We need the lower end of a linear actuator for a powered ankle, 200 a year. It guides and seals a 23 mm push rod. Heights are from its joint with the motor housing above. It screws into the housing by M41 x 0.75, above +4.6, and its end clamps a steel plate at +10.5, whose 36.9 mm skirt reaches 4 mm down into it. Below its thread the housing has a plain 41.6 mm bore, for a 40 x 1 O-ring.

Inside go a rod seal 29 mm outside and 3.8 high, a guide bush 32 mm outside and 4.5 high, and a rubber stop ring 36 mm outside and 4 thick, with its top at −21. A 32.6 mm flange on the rod travels above that ring and may strike it with about 6 kN, by estimate. A cover leaves a room 46.6 mm across that ends at −36.5. Each stroke moves 11 cm³ of air, yet rain and short submersion must stay out.

Seal, bush and thread must share one axis, or the rod rubs. So every bore opens upward and grows in steps: 29 mm for the seal, 32 mm for the bush, 37 mm for the flange's room. With the thread they are turned in one chucking from 7075-T6. The steps also keep the pieces in: the bush holds the seal, and the stop ring lies over the bush.

The thread's relief is the thinnest ring that the stop loads, 39.8 mm outside and 37 inside. A 6 kN blow on the stop gives 6,000 / 169 = 36 MPa there. An O-ring groove below it seals the joint.

Trapped air would pump water past the seal, so the room breathes through two 8 mm holes, 10 mm below the joint. Each opens into a flat 13 mm seat for a 12 mm stick-on membrane, which passes air and stops water. The outside is 44.4 mm across, tapers slightly toward the foot and ends in an 8 mm radius at −35, inside the cover's room.

The part in OpenSCAD (millimetres):

```openscad
/*
Nose. Z points up, and the joint with the motor housing lies at Z = 80.
*/

$fn = 96;
eps = 0.01;

EDGE = 0.4;  // lead-in of the guide bush's bore
BARREL_R = 22.2;
NOSE_FOOT = 45;
NOSE_JOINT = 80;
ROD_R = 11.5;
NOSE_ROOM_R = 18.5;
NOSE_TAPER = 0.8;
NOSE_TAPER_TOP = 76;
NOSE_FOOT_R = 8;
NOSE_THREAD = 41;
PLATE_Z = 90.5;
SEAL_Z = 46.5;
GUIDE_Z = 50.5;
GUIDE_TOP = 55;
GUIDE_D = 32;
NOSE_VENT_Z = 70;
NOSE_VENT_D = 8;
NOSE_VENT_FLOOR = 20.5;
NOSE_VENT_PATCH = 12;

// The rounded foot runs from the flat end into the tapered wall.
lean = atan(NOSE_TAPER / (NOSE_TAPER_TOP - NOSE_FOOT));
foot_x = BARREL_R - NOSE_TAPER - NOSE_FOOT_R * tan(45 - lean / 2);
foot_steps = 24;
foot_arc = [
    for (i = [0:foot_steps])
        let (a = -90 + (90 - lean) * i / foot_steps)
        [foot_x + NOSE_FOOT_R * cos(a), NOSE_FOOT + NOSE_FOOT_R * (1 + sin(a))]
];

NOSE_OUT = concat(
    [[ROD_R + 1, NOSE_FOOT]],
    foot_arc,
    [
        [BARREL_R, NOSE_TAPER_TOP],
        [BARREL_R, NOSE_JOINT - 0.3],
        [BARREL_R - 0.3, NOSE_JOINT],
        [20.75, NOSE_JOINT],
        [20.75, 83.4],
        [NOSE_THREAD / 2, 83.7],
        [NOSE_THREAD / 2, PLATE_Z - 0.6],
        [19.9, PLATE_Z]
    ]
);
NOSE_IN = [
    [ROD_R + 0.25, NOSE_FOOT],
    [ROD_R + 0.25, SEAL_Z],
    [14.5, SEAL_Z],
    [14.5, GUIDE_Z],
    [GUIDE_D / 2, GUIDE_Z],
    [GUIDE_D / 2, GUIDE_TOP - EDGE],
    [GUIDE_D / 2 + EDGE, GUIDE_TOP],
    [NOSE_ROOM_R, GUIDE_TOP],
    [NOSE_ROOM_R, PLATE_Z - 0.3],
    [NOSE_ROOM_R + 0.3, PLATE_Z]
];
NOSE_GROOVES = [[81, 1.3, 40], [83.7, 1.3, 39.8]];

SIDES = [-1, 1];

// A body of revolution about Z from (radius, z) profiles; a groove is (from z, width, diameter).
module turned(outside, inside, grooves) {
    rotate_extrude()
        difference() {
            polygon(concat(outside, [for (i = [len(inside) - 1:-1:0]) inside[i]]));
            for (g = grooves)
                translate([g[2] / 2, g[0]])
                    square([50 - g[2] / 2, g[1]]);
        }
}

// A vent through the wall, with a flat patch around its mouth.
module vent(side) {
    translate([0, 0, NOSE_VENT_Z])
        rotate([-90 * side, 0, 0]) {
            translate([0, 0, NOSE_VENT_FLOOR])
                cylinder(d = NOSE_VENT_PATCH + 1, h = 5);
            translate([0, 0, NOSE_VENT_FLOOR - 5])
                cylinder(d = NOSE_VENT_D, h = 5 + eps);
        }
}

difference() {
    turned(NOSE_OUT, NOSE_IN, NOSE_GROOVES);
    for (side = SIDES)
        vent(side);
}
```
